- Bottom of a 39 kg battery module; it carries the cell pack. Datum: the plan's middle and the module's lower edge; y to the rear.
- Walls: 537.6 × 347.6 mm inside, corners R4.8.
- Pack: 470 × 272.5 mm plus 16 mm end plates, front at y −101, underside at 45. Four M6 bolts at x ±241, y −69 and 131.
- A connector passes through at (114, −135), with screws 71 apart; an M5 earth stud at (−20, −136).
- Unit below: its rim, 9.5 to 16.5 in from the outside, ends at 24, and a seal needs 4 mm above it. Handles at x ±242 and a guard, 91 × 46 at (114, −132), rise to 42; its half of the connector, inside the guard, rises to 43 under this floor's window; the rest ends by 24.
- Two guide plates lie flat underneath, x 204 to 248 on each side.
- Loads: at most 383 N down when lifted; 340 N up from gas below.
- Hosed water.
- 70,000 a year.

The floor needs two levels: a flange at 28 mm, which leaves the seal its 4 mm above the rim, and a middle whose underside is at 44 mm, 2 mm clear of the handles and guard below. At 70,000 a year I draw both from one 1 mm DC01 blank, 16 mm deep. R15 corners in plan ease the draw. There is no seam inside the sheet to leak.

The edge is turned down 12 mm all round. That gives 10 mm of flat lap on the walls for spot welds and sealer.

A flat 1 mm sheet would sag under the pack, so five beads, 300 × 34 mm and 8 mm deep, run from front to back. The pack is bonded to the flats between them. Their undersides come down to 36 mm, so they are spaced to miss the guard, and the outer ones, with their rounded edges, end 2 mm before the guide plates. The pack's bolts get 8 mm holes.

CAD program (FreeCAD, mm):

```python
"""Module floor. z = 0 is the underside of its flange, 28 above the module's lower edge."""

import math
import FreeCAD as App
import Part
from FreeCAD import Vector

WIDTH, DEPTH, CORNER = 540, 350, 6
WALL_T = 1.2
PAN_T = 1
CLEAR = {2.5: 2.9, 3: 3.4, 3.5: 4, 4: 4.5, 5: 5.5, 6: 6.6, 8: 9, 10: 11}  # clearance holes
SIDES = (-1, 1)
INSIDE = (WIDTH - 2 * WALL_T, DEPTH - 2 * WALL_T, CORNER - WALL_T)  # the plan within the walls
SEAL_Z, FLOOR_Z, FLOOR_IN = 28, 44, 18.5  # undersides of the floor's flange and its raised middle
SKIRT_H, SKIRT_R = 12, 2  # a module's floor is turned down all round, and laps the wall by 10
DRAW_R, PUNCH_R, DIE_R = 15, 3, 4  # drawn pans: corner in plan, bottom and flange radius
FLOOR_BEAD_X, FLOOR_BEAD_L, FLOOR_BEAD_W, FLOOR_BEAD_H = (-183, -120, -57, 35, 183), 300, 34, 8  # they carry the pack, and pass the guard and the earth stud
FLOOR_BEAD_SLOPE, FLOOR_BEAD_R = 35, 5
EARTH_STUD = (-20, -136)
HANDLE_Y = 31
CONN_X, CONN_Y = 114, -135
CONN_SCREW_X = 35.5
CONTACTS = {"series": (-18.5, 0), "return": (18.5, 0), "earth": (0, 14)}
WELL_D = 15.6
SIGNAL_Y = -2.5
SIGNAL_L = 16
SIGNAL_W = 11.5
CELLS = 32
CELL_T = 12.2
WEB_T = 1.2
PAD_FITTED = 8.6
BAY = 4 * CELL_T + WEB_T + PAD_FITTED
BAY_X = [(i - (CELLS / 4 - 1) / 2) * BAY for i in range(CELLS // 4)]
STACK_X = (len(BAY_X) * BAY + WEB_T) / 2
PACK_BOLT_X = STACK_X + 6
PACK_BOLT_Y = 100
PACK_BOLT_HOLE = 8


def rounded_box(length, width, corner, z, height):
    """A box centred on the z axis, standing on z, with its upright edges rounded."""
    box = Part.makeBox(length, width, height, Vector(-length / 2, -width / 2, z))
    upright = [e for e in box.Edges if abs(e.Vertexes[0].Z - e.Vertexes[1].Z) > height / 2]
    return box.makeFillet(corner, upright)


def edges_at(shape, z):
    """The level edges at this height."""
    return [e for e in shape.Edges if all(abs(v.Z - z) < 0.01 for v in e.Vertexes)]


def inner_edges(shape, z):
    """The edges round the openings in the level faces at this height."""
    faces = [f for f in shape.Faces if f.BoundBox.ZLength < 0.01 and abs(f.CenterOfMass.z - z) < 0.01]
    return [e for f in faces for w in f.Wires if not w.isSame(f.OuterWire) for e in w.Edges]


def bead(length, width, top):
    """A slot along y with sloping sides, sunk from top."""
    low = top - FLOOR_BEAD_H
    r_top = width / 2
    r_low = r_top - FLOOR_BEAD_H / math.tan(math.radians(FLOOR_BEAD_SLOPE))
    y = (length - width) / 2
    section = Part.makePolygon([
        Vector(-r_low, -y, low),
        Vector(r_low, -y, low),
        Vector(r_top, -y, top),
        Vector(-r_top, -y, top),
        Vector(-r_low, -y, low),
    ])
    middle = Part.Face(section).extrude(Vector(0, 2 * y, 0))
    end = Part.makeCone(r_low, r_top, FLOOR_BEAD_H, Vector(0, y, low), Vector(0, 0, 1), 180)
    other_end = end.rotated(Vector(0, 0, 0), Vector(0, 0, 1), 180)
    return middle.fuse(end).fuse(other_end).removeSplitter()


def drawn(flange, length, width, depth, t, beads, skirt):
    """A pan, open downward, with its flange (length, width, corner) on z = 0; length, width and depth are inside.
    A bead is sunk into it at each x of beads, and the flange's edge is turned down by skirt."""
    def form(skin):
        top, wider = depth + skin, 2 * (t - skin) * math.tan(math.radians(FLOOR_BEAD_SLOPE / 2))
        base = rounded_box(flange[0] - 2 * (t - skin), flange[1] - 2 * (t - skin), flange[2] - t + skin, -skirt, skirt + skin)
        base = base.makeFillet(SKIRT_R + skin, edges_at(base, skin))
        raised = rounded_box(length + 2 * skin, width + 2 * skin, DRAW_R + skin, 0, top)
        raised = raised.makeFillet(PUNCH_R + skin, edges_at(raised, top))
        tool = base.fuse(raised).removeSplitter()
        tool = tool.makeFillet(DIE_R - skin, inner_edges(tool, skin))

        sunk = bead(FLOOR_BEAD_L + wider, FLOOR_BEAD_W + wider, top)
        tool = tool.cut([sunk.translated(Vector(x, 0, 0)) for x in beads]).removeSplitter()
        tool = tool.makeFillet(FLOOR_BEAD_R + t - skin, edges_at(tool, top - FLOOR_BEAD_H))
        return tool.makeFillet(FLOOR_BEAD_R + skin, inner_edges(tool, top))

    return form(t).cut(form(0))


def connector_window(round_d):
    """Room for the three contacts' sleeves and the signal insert."""
    r = round_d / 2
    x = CONTACTS["return"][0]
    y = CONTACTS["earth"][1]
    outline = [
        Part.LineSegment(Vector(-x, -r, 0), Vector(x, -r, 0)),
        Part.Arc(Vector(x, -r, 0), Vector(x + r, 0, 0), Vector(x, r, 0)),
        Part.LineSegment(Vector(x, r, 0), Vector(r, r, 0)),
        Part.LineSegment(Vector(r, r, 0), Vector(r, y, 0)),
        Part.Arc(Vector(r, y, 0), Vector(0, y + r, 0), Vector(-r, y, 0)),
        Part.LineSegment(Vector(-r, y, 0), Vector(-r, r, 0)),
        Part.LineSegment(Vector(-r, r, 0), Vector(-x, r, 0)),
        Part.Arc(Vector(-x, r, 0), Vector(-x - r, 0, 0), Vector(-x, -r, 0)),
    ]
    return Part.Face(Part.Wire([c.toShape() for c in outline]))


def plug_window(screw_d, height):
    """What the connector needs in the floor: its window and two screw holes."""
    window = connector_window(WELL_D + 1).extrude(Vector(0, 0, height))
    signal = rounded_box(SIGNAL_L + 3, SIGNAL_W + 3, 0.5, 0, height)
    window = window.fuse(signal.translated(Vector(0, SIGNAL_Y, 0))).removeSplitter()
    screws = [Part.makeCylinder(screw_d / 2, height, Vector(i * CONN_SCREW_X, 0, 0)) for i in SIDES]
    return window.multiFuse(screws)


holes = [((i * PACK_BOLT_X, HANDLE_Y + j * PACK_BOLT_Y), PACK_BOLT_HOLE) for i in SIDES for j in SIDES]

pan = drawn(INSIDE, WIDTH - 2 * FLOOR_IN, DEPTH - 2 * FLOOR_IN, FLOOR_Z - SEAL_Z, PAN_T, FLOOR_BEAD_X, SKIRT_H)
pan = pan.cut(plug_window(CLEAR[3.5], PAN_T).translated(Vector(CONN_X, CONN_Y, FLOOR_Z - SEAL_Z)))
for (x, y), d in [(EARTH_STUD, 5), *holes]:
    pan = pan.cut(Part.makeCylinder(d / 2, PAN_T, Vector(x, y, FLOOR_Z - SEAL_Z)))

result = pan.removeSplitter()
Part.show(result)
```
